- Holds the upright pivot of a swinging tail on the end of a thin boom.
- Datum: the point where the boom's axis meets the pivot's axis. x runs aft, z up.
- Boom: 1.5 mm carbon rod, rising 11.5° toward the tail. It ends 5.6 mm short of the datum along its own axis.
- Pivot: upright steel pin, 1.21 mm.
- Tail's barrel on that pin: 3.2 mm across, from z = −1.3 to 3.2 mm. It swings 30° each way.
- A lever on the barrel reaches 5 mm to the right, in its lowest 1 mm, and is 2.4 mm wide at the end.
- Worst load: 47 mN·m in pitch, when someone trims the tail by hand.
- The pivot must stand upright to the craft while the joint on the boom sets in a jig.
- 20 a year, for an aircraft of 12 g.

The boom slopes and the pivot must be upright, so the part joins a slanted socket to an upright clevis. Nylon powder printing makes both at once. It cannot hold the small holes closely, so the socket and the pin's seat are drilled to size in one jig, which also fixes the angle between them.

The clevis has two lugs, 1.3 mm thick and 4.8 mm apart, for a barrel 4.5 mm high. Its back starts 3.3 mm ahead of the pivot. The tail's weight sets the barrel down on the lower lug, and there the lever's lower edge has to pass the rounding at the back's foot, whose radius is 0.5 mm. With the back 3 mm ahead, the lever would rub on the rounding in the last 2° of swing, and lack 0.07 mm at 30°. At 3.3 mm it passes with 0.2 mm to spare.

The back is 1.8 mm thick and 3.4 mm wide. At 47 N·mm it sees 47 / 1.84 = 26 MPa, about half of PA12's strength.

The socket is 1.55 mm in diameter and 4.5 mm deep, in a sleeve 3.2 mm across. The clevis's underside is flat and square to the pivot, so the assembly jig can hold the part by it.

CAD program (build123d, mm):

```python
"""Tail mount. About the rudder's axis. The truss jig holds it by the clevis's flat underside while its glue sets."""

from math import cos, radians, sin, tan
from build123d import *

MOUTH = 0.3
PIN_SEAT = 1.2
PIN_GRIP = 0.01
GLUE_GAP, PRINT_GAP = 0.05, 0.3  # on the diameter of the boom's drilled socket; on the barrel's height, between the printed lugs
BOOM_D, BOOM_X, BOOM_Z, BOOM_RISE = 1.5, 4, 6.8, 11.5
SPLICE_AT, BOOM_END = 18.5, 99.5  # along the boom
RUDDER_X, YOKE_L, YOKE_RISE = 107, 16, 3.5
MOUNT_D, MOUNT_SEAT = 3.2, 4.5
CLEVIS_D, CLEVIS_LUG_T, CLEVIS_THROAT, CLEVIS_BACK_T = 3.4, 1.3, 3.3, 1.8  # so deep a throat keeps the lever off the rounding at the back's foot
BARREL_H = 4.5
BARREL_DROP = 1.3
KINGPIN = dict(d=PIN_SEAT + PIN_GRIP, length=BARREL_H + PRINT_GAP + 2 * CLEVIS_LUG_T, head_d=2, head_h=0.4)
YOKE_BEAM_D = 2.8
BOOM_WAY = Vector(cos(radians(BOOM_RISE)), 0, sin(radians(BOOM_RISE)))
Z = Vector(0, 0, 1)


def on_boom(x, y=0):
    return Vector(x, y, BOOM_Z + (x - BOOM_X) * tan(radians(BOOM_RISE)))


def along_boom(s):
    return on_boom(BOOM_X) + BOOM_WAY * s


BOOM = along_boom(SPLICE_AT), along_boom(BOOM_END), BOOM_D
RUDDER_AT = on_boom(RUDDER_X)
YOKE_HEAD = Vector(YOKE_L, 0, YOKE_RISE)
YOKE_BEAM = Vector(0, 0, BARREL_H / 2 - BARREL_DROP), YOKE_HEAD, YOKE_BEAM_D


def bar_along(a, b, d):
    """A round bar, or a hole, from a to b."""
    return Solid.make_cylinder(d / 2, (b - a).length, Plane(a, z_dir=b - a))


def socket_hole(floor, mouth, d):
    """A drilled hole with a lead-in, whose cone runs out past the mouth."""
    out = (mouth - floor).normalized()
    return bar_along(floor, mouth, d) + Solid.make_cone(d / 2, d / 2 + 2 * MOUTH, 2 * MOUTH, Plane(mouth - out * MOUTH, z_dir=out))


MOUNT = along_boom(BOOM_END - MOUNT_SEAT), RUDDER_AT - BOOM_WAY * (CLEVIS_THROAT + CLEVIS_BACK_T / 2), MOUNT_D
CLEVIS_LOW = -BARREL_DROP - PRINT_GAP / 2 - CLEVIS_LUG_T
MOUNT_SOCKET = BOOM[1] - RUDDER_AT, MOUNT[0] - RUDDER_AT, BOOM_D + GLUE_GAP
KINGPIN_SEAT = Z * CLEVIS_LOW, Z * (CLEVIS_LOW + KINGPIN["length"]), PIN_SEAT

with BuildPart() as mount:
    with BuildSketch(Plane.XY.offset(CLEVIS_LOW)):
        Circle(CLEVIS_D / 2)
        Rectangle(CLEVIS_THROAT + CLEVIS_BACK_T, CLEVIS_D, align=(Align.MAX, Align.CENTER))
    extrude(amount=KINGPIN["length"])
    with BuildSketch(Plane.XZ):
        with Locations((0, YOKE_BEAM[0].Z)):
            RectangleRounded(2 * CLEVIS_THROAT, BARREL_H + PRINT_GAP, 0.5)
    extrude(amount=CLEVIS_D, both=True, mode=Mode.SUBTRACT)
    add(bar_along(MOUNT[0] - RUDDER_AT, MOUNT[1] - RUDDER_AT, MOUNT_D))
    add([socket_hole(*hole) for hole in (MOUNT_SOCKET, KINGPIN_SEAT)], mode=Mode.SUBTRACT)

result = mount.part
```
